This ring carries a Ø30 h6 spindle and lets it rock 5° to any side or lift 5 mm. The datum is the ring's centre.

It sits in a hardened straight bore, Ø62, and rests on a ledge 4 mm below the datum that starts at Ø53. From above, a slide ring presses on it at +4 mm with up to 60 N, over Ø39 to Ø46; inside Ø39 is free room. The spindle's Ø33 collar must land at +9 mm. From below, a slit cone, Ø35.5 at its broad end, bears against the ring at -4 mm. A clamping plate draws it up with six M3 screws on a 41.5 mm circle, about 1.3 kN each.

Two opposite slots in the outer bore, 4.1 mm wide and reaching a radius of 35.5 mm, must take the motor's 0.2 N m through 4 x 10 mm pins. The joint is greased. Make 500 a year.

The rim and the edge that rocks on the ledge must be hard, while the six threads must stay tough. So the ring is turned from 16MnCr5 and case-hardened with its threads plugged, then ground on sphere, bore, faces, rocking edge and pin recesses.

The rim is part of a Ø61.97 sphere, so it can tilt in the Ø62 bore with 0.03 mm of play. The lower face is flat to about Ø55, then turns through an R5 rounding into a 10° relief. At 5° the contact is in the middle of that rounding, so the ring rolls and no sharp edge digs in.

The body is 8 mm thick, which fills the space between ledge and slide ring and gives the M3 screws their thread. A Ø36 hub rises 5 mm more to meet the spindle's collar, and clears the slide ring's bore by 1.5 mm all round.

Two Ø4.03 recesses start at a radius of 24 mm, outside the screws. The pins can turn in them and stand out 3 mm into the slots.

CAD program (CadQuery, mm):

```python
"""Inner ring. The origin is the centre of the spherical rim."""

from math import radians, tan
import cadquery as cq

EDGE, LEAD_IN = 0.3, 0.5
REAM_STOCK = 0.2
REAM_CLEAR = 0.5
SCREW_D = 3
SCREW_COUNT = 6
SCREW_START = 15
BODY_D = 30  # h6, in an H7 seat
RIM_D, RING_T, RING_FLAT_D, RIM_PLAY, RELIEF_ANGLE = 62, 8, 56, 0.03, 10
ROCKER_R = 5  # rounds the lower edge, on which the ring rocks
HUB_D, HUB_L, ROOT_R = 36, 5, 0.8
KEY_D, KEY_L, KEY_HOLE, KEY_R = 4, 10, 4.03, 24  # the keys turn in ground recesses that end at KEY_R
LOCK_SCREW_PCD = 41.5

INNER, OUTER = cq.selectors.RadiusNthSelector(0), cq.selectors.RadiusNthSelector(-1)

face, blank = RING_T / 2, RIM_D + 2
relief = (blank - RING_FLAT_D) / 2 * tan(radians(RELIEF_ANGLE))
ring = (
    cq.Workplane("XZ")
    .polyline([
        (BODY_D / 2, -face), (RING_FLAT_D / 2, -face), (blank / 2, relief - face), (blank / 2, face),
        (HUB_D / 2, face), (HUB_D / 2, face + HUB_L), (BODY_D / 2, face + HUB_L)])
    .close()
    .revolve(360, (0, 0, 0), (0, 1, 0))
    .faces("<Z").edges(INNER).chamfer(EDGE)
    .faces(">Z").edges().chamfer(LEAD_IN)
    .faces("|Z").faces(">Z[-2]").edges(INNER).fillet(ROOT_R)
    .faces("<Z").edges(OUTER).fillet(ROCKER_R)
    .intersect(cq.Workplane("XY").sphere((RIM_D - RIM_PLAY) / 2))
)

lock_screws = (
    cq.Workplane("XY")
    .polarArray(LOCK_SCREW_PCD / 2, SCREW_START, 360, SCREW_COUNT)
    .circle(SCREW_D / 2)
    .extrude(RING_T, both=True)
)

key_seat = cq.Workplane("YZ", origin=(KEY_R, 0, 0))
key_hole = key_seat.circle(KEY_HOLE / 2).extrude(KEY_L).union(
    cq.Workplane("YZ", origin=(KEY_R - REAM_CLEAR, 0, 0))
    .circle((KEY_D - REAM_STOCK) / 2)
    .extrude(REAM_CLEAR + KEY_L / 2)
)

result = (
    ring
    .cut(lock_screws)
    .cut(key_hole)
    .cut(key_hole.rotate((0, 0, 0), (0, 0, 1), 180))
)
```
